Background: a robot's elbow is driven by a belt from a gearmotor near the shoulder. This part fixes the motor to the outside of the arm and sets the belt's tension. Four a year.

Datum: motor axis at working tension; x toward the elbow.
- Arm plate: 4 mm thick, with a notch 48 mm wide round the motor axis, open toward the shoulder and ending at x = 34. Two M5 threads at (35, ±33).
- Motor on the outer side: 50 mm square, four M4 on a 38 mm square, 26 mm boss. Its screws come from the arm's side.
- The belt runs 29 mm inside the arm plate's outer face and pulls toward the elbow with up to 240 N.
- The motor must move 10 mm toward the elbow to fit the belt, and 3 mm away to tighten it, with screws reached from outside.

The motor has to slide while its pulley hangs through the notch, so I put a flat sliding plate between motor and arm. It is laser-cut from 3 mm 6061-T6 and deburred so that it slides.

The plate is 82 mm wide, so it bears on the arm on both sides of the 48 mm notch. Two 5.5 mm slots at y = ±33 lie outside the 50 mm motor, where a key reaches them, and give 10 mm of slack and 3 mm of take-up. The motor's screw heads, at y = ±19, stay inside the notch.

Both slots are on the elbow side for a reason. The belt pulls below the plate and tips the motor with 240 × 29 = 7 N m, which lifts that edge and presses the other one down. The screws act about 60 mm from the pressed edge, so each holds about 60 N. The plate reaches 46 mm toward the elbow but only 25 mm the other way, level with the motor.

CAD program (FreeCAD, mm):

```python
"""Elbow motor plate."""

import FreeCAD as App
import Part
from FreeCAD import Vector

PLATE = 3  # thickness of the sliding plate
BELT_SLACK = 10
BELT_TAKE_UP = 3
ELBOW_MOTOR = {"box": 50, "pitch": 38, "thread": 4, "shaft": 10}
MOTOR_PLATE = (71, 82)
MOTOR_PLATE_SCREWS = [(35, -33), (35, 33)]
CLEAR = {3: 3.4, 3.5: 4, 4: 4.5, 5: 5.5, 6: 6.6, 8: 9, 10: 11, 14: 15}


def square(pitch, at=(0, 0)):
    return [(at[0] + a * pitch / 2, at[1] + b * pitch / 2) for a in (-1, 1) for b in (-1, 1)]


def holes(points, d):
    return [Part.makeCylinder(d / 2, PLATE, Vector(x, y, 0)) for x, y in points]


AXIS = [(0, 0)]


def tension_slots(points, d):
    """They let a motor come toward the large pulley while the belt goes on, and take the belt up."""
    r = d / 2
    slots = []
    for x, y in points:
        x0, x1 = x - BELT_SLACK, x + BELT_TAKE_UP
        wire = Part.Wire([
            Part.LineSegment(Vector(x0, y - r, 0), Vector(x1, y - r, 0)).toShape(),
            Part.Arc(Vector(x1, y - r, 0), Vector(x1 + r, y, 0), Vector(x1, y + r, 0)).toShape(),
            Part.LineSegment(Vector(x1, y + r, 0), Vector(x0, y + r, 0)).toShape(),
            Part.Arc(Vector(x0, y + r, 0), Vector(x0 - r, y, 0), Vector(x0, y - r, 0)).toShape(),
        ])
        slots.append(Part.Face(wire).extrude(Vector(0, 0, PLATE)))
    return slots


plate = Part.makeBox(*MOTOR_PLATE, PLATE, Vector(-ELBOW_MOTOR["box"] / 2, -MOTOR_PLATE[1] / 2, 0))
corners = [e for e in plate.Edges if e.BoundBox.ZLength > PLATE / 2]
plate = plate.makeFillet(5, corners)
plate = plate.cut(
    holes(AXIS, ELBOW_MOTOR["shaft"] + 16.5)
    + holes(square(ELBOW_MOTOR["pitch"]), CLEAR[ELBOW_MOTOR["thread"]])
    + tension_slots(MOTOR_PLATE_SCREWS, CLEAR[5])
)

result = plate
Part.show(result)
```
